- Bottom of a humanoid's chest frame; it joins the two side frames to the waist.
- Datum: the plane of the side frames' feet, z = 0, at the torso's middle; x sideways, y to the rear.
- Side frames: feet from x = ±80 to ±100, y ±75, with M5 threads at x ±90, y −66, 0 and 66.
- Waist: two upright plates with inner faces at x = ±24 and top edges at z = −23. M6 screws at y −42, 4 and 50, z −35.
- Circuit boards stand on four M3 posts at x ±26.5, y −53 and −10, z −9.
- Front plate at y = −75: M4 screws at x ±10.5 and ±31, z −15.
- Leg cables come down in the middle, behind y = 12, and on both sides.
- Load: 140 N m fore and aft from the arms; pelvis and legs, some 400 N, when the robot hangs.
- 100 a year.

The waist grips a keel 48 mm wide, while the side frames' screws are 180 mm apart. One 6061 block, milled, makes both joints without a seam between them: a floor 14 mm thick in the middle, with ends 12 mm thick that step up under the frames' feet, and a keel 24 mm deep below.

The keel is hollowed to two 13 mm walls, up to a 4 mm skin under the floor's top. That is just enough for the M6 threads, drilled 12 mm deep. The outer threads are 92 mm apart, so 140 N m puts about 140 / 0.092 / 2 = 760 N on each of the four outer screws.

Cables pass through a 22 × 46 mm opening in the middle and two side windows of 36 × 124 mm, which also take out weight. The metal left between them carries the board posts.

CAD program (FreeCAD, mm):

```python
"""Torso floor. The plane of the side frames' feet, z = 0 in the brief, lies at z = 1055 here; x and y are the same."""

import math
import FreeCAD as App
import Part
from FreeCAD import Vector

PITCH = {2: 0.4, 2.5: 0.45, 3: 0.5, 4: 0.7, 5: 0.8, 6: 1, 8: 1.25}
CLEAR = {2: 2.4, 2.5: 2.9, 3: 3.4, 4: 4.5, 5: 5.5, 6: 6.6, 8: 9}
PLANES = {"y": App.Rotation(Vector(1, 0, 0), 90), "z": App.Rotation()}
AXES = {"x": Vector(1, 0, 0), "y": Vector(0, 1, 0), "z": Vector(0, 0, 1)}


def point(axis, level, u, v):
    return Vector(*{"x": (level, u, v), "y": (u, level, v), "z": (u, v, level)}[axis])


def grid(us, vs):
    return [(u, v) for u in us for v in vs]


def both(value):
    return -value, value


def outline(*corners):
    """A polygon; a third number rounds that corner."""
    spots, runs = [Vector(c[0], c[1], 0) for c in corners], []
    for k, (c, at) in enumerate(zip(corners, spots)):
        if len(c) < 3:
            runs.append((at,))
            continue
        a = (spots[k - 1] - at).normalize()
        b = (spots[(k + 1) % len(spots)] - at).normalize()
        r, half = c[2], a.getAngle(b) / 2
        reach = r / math.tan(half)
        runs.append((at + a * reach, at + (a + b).normalize() * (r / math.sin(half) - r), at + b * reach))
    edges = []
    for run, after in zip(runs, runs[1:] + runs[:1]):
        if len(run) > 1:
            edges.append(Part.Arc(*run).toShape())
        if (run[-1] - after[0]).Length > 1e-6:
            edges.append(Part.LineSegment(run[-1], after[0]).toShape())
    return Part.Face(Part.Wire(edges))


def mirrored(*half):
    """The corners of an outline that is symmetric about u = 0."""
    return (*half, *[(-c[0], *c[1:]) for c in half[::-1]])


def rect(u0, u1, v0, v1, r):
    return outline((u0, v0, r), (u1, v0, r), (u1, v1, r), (u0, v1, r))


def pad(axis, start, end, face):
    face.Placement = App.Placement(AXES[axis] * start, PLANES[axis])
    return face.extrude(AXES[axis] * (end - start))


def holes(axis, start, end, d, spots):
    """Holes from start to end."""
    way = AXES[axis] * math.copysign(1, end - start)
    return [Part.makeCylinder(d / 2, abs(end - start), point(axis, start, *s), way) for s in spots]


def tapped(axis, face, inward, m, grip, spots):
    """Blind threads for screws that go in by grip."""
    return holes(axis, face, face + inward * math.ceil(grip + 3.2 * PITCH[m]), m, spots)


TORSO_HALF = 100
KEEL_HALF = 24
KEEL_Z = 1008
KEEL_SCREWS = [(y, 1020) for y in (-42, 4, 50)]
FRAME_IN = 80
FRAME_Y = 75
FRAME_FOOT = 1055
FRAME_MID = (FRAME_IN + TORSO_HALF) / 2
FLOOR_UNDER, FLOOR_TOP, FLOOR_END = 1032, 1046, 1043
FOOT_BOLTS = (-66, 0, 66)
FRONT_SCREWS = grid((-31, -10.5, 10.5, 31), (1040,))
POWER_Y = -36
POWER_SCREWS = grid(both(26.5), (-17, 26))

floor = pad("y", *both(FRAME_Y), outline(*mirrored(
    (40, FLOOR_UNDER, 20), (FRAME_IN - 2, FLOOR_END, 20), (TORSO_HALF, FLOOR_END),
    (TORSO_HALF, FRAME_FOOT), (FRAME_IN - 3, FRAME_FOOT, 20), (40, FLOOR_TOP, 20))))
floor = floor.fuse(pad("z", KEEL_Z, FLOOR_UNDER, rect(*both(KEEL_HALF), -58, 66, 4))).removeSplitter()

floor = floor.cut(pad("z", KEEL_Z, FRAME_FOOT, rect(*both(11), 12, 58, 10)))
for side in both(1):
    floor = floor.cut(pad("z", KEEL_Z, FRAME_FOOT, rect(side * 56 - 18, side * 56 + 18, -60, 64, 11)))
floor = floor.cut(pad("z", KEEL_Z, FLOOR_TOP - 4, rect(*both(11), -52, 58, 10))).removeSplitter()

drills = holes("z", FLOOR_END, FRAME_FOOT, CLEAR[5], grid(both(FRAME_MID), FOOT_BOLTS))
drills += tapped("z", FLOOR_TOP, -1, 3, 6, [(u, v + POWER_Y) for u, v in POWER_SCREWS])
drills += tapped("y", -FRAME_Y, 1, 4, 8, FRONT_SCREWS)
for side in both(1):
    drills += tapped("x", side * KEEL_HALF, -side, 6, 8, KEEL_SCREWS)
for drill in drills:
    floor = floor.cut(drill)

result = floor.removeSplitter()
Part.show(result)
```
